This sleeve takes torque from a belt pulley and passes it to a spline shaft that slides inside it. Zero is the front face of the first bearing, rearward positive.

- Two 6007 bearings (35 × 62 × 14 mm) start at 0 and 46 mm, each followed by a 32 mm spacer.
- Pulley: bore 35 mm, at 92 to 128 mm, with a 10 × 8 × 32 mm key. An M35 × 1.5 locknut behind it clamps the whole stack.
- Shaft: 20 mm, 14 teeth, module 1.25, 25°. Its end lies at 133 mm retracted, 139 mm at overtravel and 33 mm at full feed.
- A greasing plug, M24 × 1.5 and 10 mm long, shuts the rear.
- Room: 16 mm ahead of zero; a cover at 172 mm.

Peak torque 42 N·m, belt pull 1 kN, 5,000 rpm. 300 a year.

One 35 mm diameter carries bearings, spacers and pulley, so all slide on from the rear against a 42 mm flange, 6 mm thick, and one locknut holds them.

Inside, the spline is 44 mm long from the front face. At full feed the shaft reaches only 39 mm into it, so more teeth would add nothing there. Behind, a 21 mm bore clears the 20 mm shaft and holds grease. The sleeve ends 154 mm behind zero, which puts the plug 5 mm beyond the shaft's furthest reach.

The keyway is 5 mm deep and leaves 2 mm of wall over that bore. Its flanks see 42 / 0.0175 = 2.4 kN on 110 mm², or 22 MPa. That thin wall is one reason for heat-treated 42CrMo4. The sleeve is turned, keyseated and broached, the spline is induction hardened from inside, and the seats are ground.

The model, in FreeCAD:

```python
"""Drive sleeve.

Its z runs rearward from the flange's front face, 6 mm ahead of the first bearing's front face.
Names in _X and _XS are stations along the whole machine, where the flange's front face is at 478.
"""

import math
import FreeCAD as App
import Part
from FreeCAD import Vector


def polar(r, angle):
    return r * math.cos(math.radians(angle)), r * math.sin(math.radians(angle))


RELIEF, RELIEF_DEPTH = 3, 1.1  # thread run-outs
LEAD_IN, THREAD_LEAD = 0.5, 1
SLEEVE_BEARING = (35, 62, 14)  # 6007
KEY = {4: (4, 2.5, 1.8), 6: (6, 3.5, 2.8), 10: (8, 5, 3.3)}  # DIN 6885 by width: height, depth in shaft, in hub
SPLINE_MODULE, SPLINE_TEETH, SPLINE_ANGLE = 1.25, 14, 25  # involute, not straight-sided, because the shaft is hobbed
SPLINE_D = SPLINE_MODULE * (SPLINE_TEETH + 2)
SPLINE_PILOT = 16
SPLINE_PLAY = 0.06
SLEEVE_X, SLEEVE_L, SLEEVE_FLANGE_D, SLEEVE_FLANGE_T, SLEEVE_SPLINE_L, SLEEVE_BORE = 478, 160, 42, 6, 44, 21
SLEEVE_PLUG_THREAD = 24
SLEEVE_PLUG_L = 10
SLEEVE_SPACER_L = 32
SLEEVE_PITCH = SLEEVE_BEARING[2] + SLEEVE_SPACER_L
SLEEVE_BEARING_XS = (SLEEVE_X + SLEEVE_FLANGE_T, SLEEVE_X + SLEEVE_FLANGE_T + SLEEVE_PITCH)
SPINDLE_PULLEY_X = SLEEVE_BEARING_XS[1] + SLEEVE_PITCH
HTD8 = dict(pitch=8, teeth=32, width=30, land=0.686, back=1.554, tooth=[(0.958, 3.166), (1.765, 2.614), (2.37, 1.558), (2.9, 0)],
            groove=(3.5, 5.6, 5, 2.4), flange=(87, 2))
BELT_SIDE_PLAY = 1
SLEEVE_KEY = (10, 32)


def stepped(*steps):
    """A round shape about z, from z = 0; each step is (diameter, z where it ends)."""
    cylinders, z = [], 0
    for d, end in steps:
        cylinders.append(Part.makeCylinder(d / 2, end - z, Vector(0, 0, z)))
        z = end
    return cylinders[0].multiFuse(cylinders[1:]).removeSplitter()


def rims(part, *circles):
    """The round edges with these (diameter, z)."""
    return [e for e in part.Edges if isinstance(e.Curve, Part.Circle)
            and any(abs(2 * e.Curve.Radius - d) < 1e-3 and abs(e.Curve.Center.z - z) < 1e-3 for d, z in circles)]


def flank(r, play=0.0):
    """Half the angle that a spline tooth takes at radius r."""
    pitch_r, pressure = SPLINE_MODULE * SPLINE_TEETH / 2, math.radians(SPLINE_ANGLE)
    here = math.acos(min(1, pitch_r * math.cos(pressure) / r))
    return math.degrees(math.pi / 2 / SPLINE_TEETH + math.tan(pressure) - pressure - math.tan(here) + here + play / r)


def broach_outline(play):
    """The corners of a splined hole, from just inside its pilot bore to just over the shaft's tips."""
    inner, outer = SPLINE_PILOT / 2 - 0.1, SPLINE_D / 2 + 0.1
    radii = [inner + (outer - inner) * k / 3 for k in range(4)]
    return [polar(r, k * 360 / SPLINE_TEETH + side * flank(r, play))
            for k in range(SPLINE_TEETH) for side in (-1, 1) for r in radii[::-side]]


def spline_hole(play):
    points = [Vector(x, y, 0) for x, y in broach_outline(play)]
    return Part.Face(Part.makePolygon(points + points[:1]))


def keyseat(shaft_d, width, length, z):
    """The cutter for a closed keyway in the +x side of a shaft."""
    key = parallel_key(width, length)
    key.Placement = App.Placement(Vector(shaft_d / 2 - KEY[width][1], 0, z), App.Rotation(Vector(0, 1, 0), 90))
    return key


def pulley_width(belt):
    return belt["width"] + 2 * BELT_SIDE_PLAY + 2 * belt["flange"][1]


SLEEVE_KEY_X = SPINDLE_PULLEY_X + pulley_width(HTD8) / 2 - 1


def parallel_key(width, length):
    r = width / 2
    x = length / 2 - r
    outline = Part.Wire([
        Part.LineSegment(Vector(-x, -r, 0), Vector(x, -r, 0)).toShape(),
        Part.Arc(Vector(x, -r, 0), Vector(x + r, 0, 0), Vector(x, r, 0)).toShape(),
        Part.LineSegment(Vector(x, r, 0), Vector(-x, r, 0)).toShape(),
        Part.Arc(Vector(-x, r, 0), Vector(-x - r, 0, 0), Vector(-x, -r, 0)).toShape(),
    ])
    return Part.Face(outline).extrude(Vector(0, 0, KEY[width][0]))


seat = SLEEVE_BEARING[0]
nut, plug = SPINDLE_PULLEY_X + pulley_width(HTD8) - SLEEVE_X, SLEEVE_L - SLEEVE_PLUG_L
sleeve = stepped((SLEEVE_FLANGE_D, SLEEVE_FLANGE_T), (seat, nut + 1 - RELIEF), (seat - 2 * RELIEF_DEPTH, nut + 1),
                 (seat, SLEEVE_L))
sleeve = sleeve.cut(stepped((SPLINE_PILOT, SLEEVE_SPLINE_L), (SLEEVE_BORE, plug - RELIEF),
                            (SLEEVE_PLUG_THREAD + 0.4, plug), (SLEEVE_PLUG_THREAD, SLEEVE_L)))
sleeve = sleeve.makeChamfer(LEAD_IN, rims(sleeve, (SLEEVE_FLANGE_D, 0)))
sleeve = sleeve.makeChamfer(THREAD_LEAD, rims(sleeve, (seat, SLEEVE_L), (SPLINE_PILOT, 0)))
sleeve = sleeve.cut(spline_hole(SPLINE_PLAY).extrude(Vector(0, 0, SLEEVE_SPLINE_L)))
sleeve = sleeve.cut(keyseat(seat, *SLEEVE_KEY, SLEEVE_KEY_X - SLEEVE_X))

result = sleeve
Part.show(result)
```
